When a small floor robot runs into something, its front bumper slides back and works two microswitches.

Datum: centre plane x = 0, pen axis y = 0, nose toward -y, floor z = 0; the body's seam is at z = 26.

- Nose: y = -117 in the middle, radius 105, wall 2 mm.
- Openings above the seam: x = 45.5 to 50.0 on both sides, 6.3 high; in the middle 11.6 wide, 2.3 high.
- Guide posts: 4.8 mm, at (±24, -103), z = 26 to 28.3.
- Two springs, 3.9 mm inside, 12 long, seated at (±11, -95.5, 27).
- Switch levers: x = 42.7 and -31.3, y = -95.6, z = 22.2 to 25.8.
- Body stops: x = ±48.2, y = -94.45.
- Travel 2 mm; 50 N anywhere along the front, corners included.
- A number plate at least 30 mm wide.
- 20,000 a year.

The blow must end in the body, at a corner too, while a light touch still works the switches. One stiff moulding does this: a curved bar outside, a crossbar inside the nose, and two legs between them.

The bar is 2.2 mm thick and 6 mm high and stands 2.0 mm off the nose in the middle. The legs are 2.8 mm wide and end 2.05 mm ahead of the body's stops, so a corner blow goes straight down a leg. Slots of 7.0 x 5.2 mm in the 2 mm crossbar run on the guide posts. They also let the bumper swing: a push in the middle moves both switches, a push at a corner only the near one, by about 1.5 mm or more, and 1 mm trips it. Flat pegs, 2.6 x 2 mm, hold the springs, and two blocks hang down 3.6 mm to meet the levers.

The plate is 33.5 x 10 mm, and a tongue through the middle opening ties it to the crossbar.

Polycarbonate takes repeated knocks. Everything rises or hangs from the plane of the seam, so a two-part injection mould needs no slide.

The model, in CadQuery:

```python
"""Front bumper. The curved bar and its plate; inside the nose, a crossbar with guide slots, spring pegs and switch pushers."""

import math
import cadquery as cq

WALL = 2.0
DRAFT, RIB_DRAFT = 1.0, 0.6
SEAM = 26.0
NOSE, NOSE_R = -117.0, 105.0
NOSE_SCREWS = [(24.0, -103.0), (-24.0, -103.0)]
TRAVEL = 2.0
SLIDE_T = 2.0
BAR_Y, BAR_R, BAR_X, BAR_HIGH, LEG_T = NOSE - TRAVEL - 2.2, 117.0, 49.3, 6.0, 2.8
FRONT_PLATE = (33.5, 10.0, BAR_Y - 1.4)  # wide, high, y of its face
CROSSBAR_Y, GUIDE_D = -96.5, 4.8
FRONT_SPRING_AT = (11.0, -107.5, SEAM + SLIDE_T / 2)
TONGUE_W = 11.0
SWITCH_GAP = 3.5
FRONT_SWITCH_X = 37.0
LEVER_REACH, PUSHER = 2.6, (2.4, 7.4)  # a pusher takes the lever from 2.6 to 0.6 off the switch, which trips at 1.6; its span along the switch


def rib(xs, ys, root, tip, draft=RIB_DRAFT):
    """A drafted block or pocket, spanning xs and ys at its tip."""
    grow = 2 * abs(tip - root) * math.tan(math.radians(draft))
    w, h = abs(xs[1] - xs[0]), abs(ys[1] - ys[0])
    return (
        cq.Workplane("XY", origin=(sum(xs) / 2, sum(ys) / 2, root))
        .rect(w + grow, h + grow)
        .workplane(offset=tip - root)
        .rect(w, h)
        .loft(ruled=True)
    )


def both(x, *rest):
    return [(x, *rest), (-x, *rest)]


def level(z, y=0):
    return cq.Workplane("XY", origin=(0, y, z))


def arc(x, y, r):
    return (x, y + r - math.sqrt(r * r - x * x))


def rounded(x, y, r, corner):
    """Where the rounded corner meets the arc (x, y), and the y where it meets the leg at x."""
    leg_y = y + r - math.sqrt((r - corner) ** 2 - (x - corner) ** 2)
    return (*arc((x - corner) * r / (r - corner), y, r), leg_y)


inner_x = BAR_X - LEG_T
wide, high, face = FRONT_PLATE
spring_x, spring_y, _ = FRONT_SPRING_AT

out_x, out_y, out_leg = rounded(BAR_X, BAR_Y, BAR_R, 5.0)
in_x, in_y, in_leg = rounded(inner_x, BAR_Y + 2.2, BAR_R - 2.2, 2.5)
bumper = (
    level(SEAM)
    .moveTo(-BAR_X, CROSSBAR_Y)
    .lineTo(-BAR_X, out_leg)
    .tangentArcPoint((-out_x, out_y), relative=False)
    .threePointArc((0, BAR_Y), (out_x, out_y))
    .tangentArcPoint((BAR_X, out_leg), relative=False)
    .lineTo(BAR_X, CROSSBAR_Y)
    .lineTo(inner_x, CROSSBAR_Y)
    .lineTo(inner_x, in_leg)
    .tangentArcPoint((in_x, in_y), relative=False)
    .threePointArc((0, BAR_Y + 2.2), (-in_x, in_y))
    .tangentArcPoint((-inner_x, in_leg), relative=False)
    .lineTo(-inner_x, CROSSBAR_Y)
    .close()
    .extrude(BAR_HIGH, taper=DRAFT)
)

# number plate
plate = cq.Sketch().rect(wide, 3).vertices().fillet(0.6).reset()
for amount in (BAR_HIGH, BAR_HIGH - high):
    bumper = bumper.union(level(SEAM, face + 1.5).placeSketch(plate).extrude(amount, taper=DRAFT))

# crossbar, and the tongue that ties the plate to it
front, x = (NOSE + WALL + 1, NOSE_R - WALL - 1), inner_x + 0.5
crossbar = (
    level(SEAM)
    .moveTo(*arc(-x, *front))
    .threePointArc((0, front[0]), arc(x, *front))
    .lineTo(x, CROSSBAR_Y)
    .lineTo(17, CROSSBAR_Y)
    .lineTo(17, spring_y)
    .lineTo(-17, spring_y)
    .lineTo(-17, CROSSBAR_Y)
    .lineTo(-x, CROSSBAR_Y)
    .close()
    .extrude(SLIDE_T)
)
pegs = (
    level(SEAM)
    .pushPoints(both(spring_x, spring_y + 3))
    .rect(2.6, 8)
    .extrude(SLIDE_T)
    .edges("|Z")
    .fillet(0.8)
)
tongue = level(SEAM, BAR_Y + 5).rect(TONGUE_W, 7).extrude(SLIDE_T)
slots = (
    level(SEAM)
    .pushPoints([(x, y - TRAVEL / 2) for x, y in NOSE_SCREWS])
    .slot2D(GUIDE_D + TRAVEL + 0.2, GUIDE_D + 0.4, 90)
    .extrude(SLIDE_T)
)
bumper = bumper.union(crossbar.union(pegs).union(tongue).cut(slots))

for x, y in both(FRONT_SWITCH_X, CROSSBAR_Y):
    bumper = bumper.union(
        rib([x + u for u in PUSHER], (y - 1, y + SWITCH_GAP - LEVER_REACH - 0.05), SEAM, SEAM - 3.6)
    )

result = bumper
```
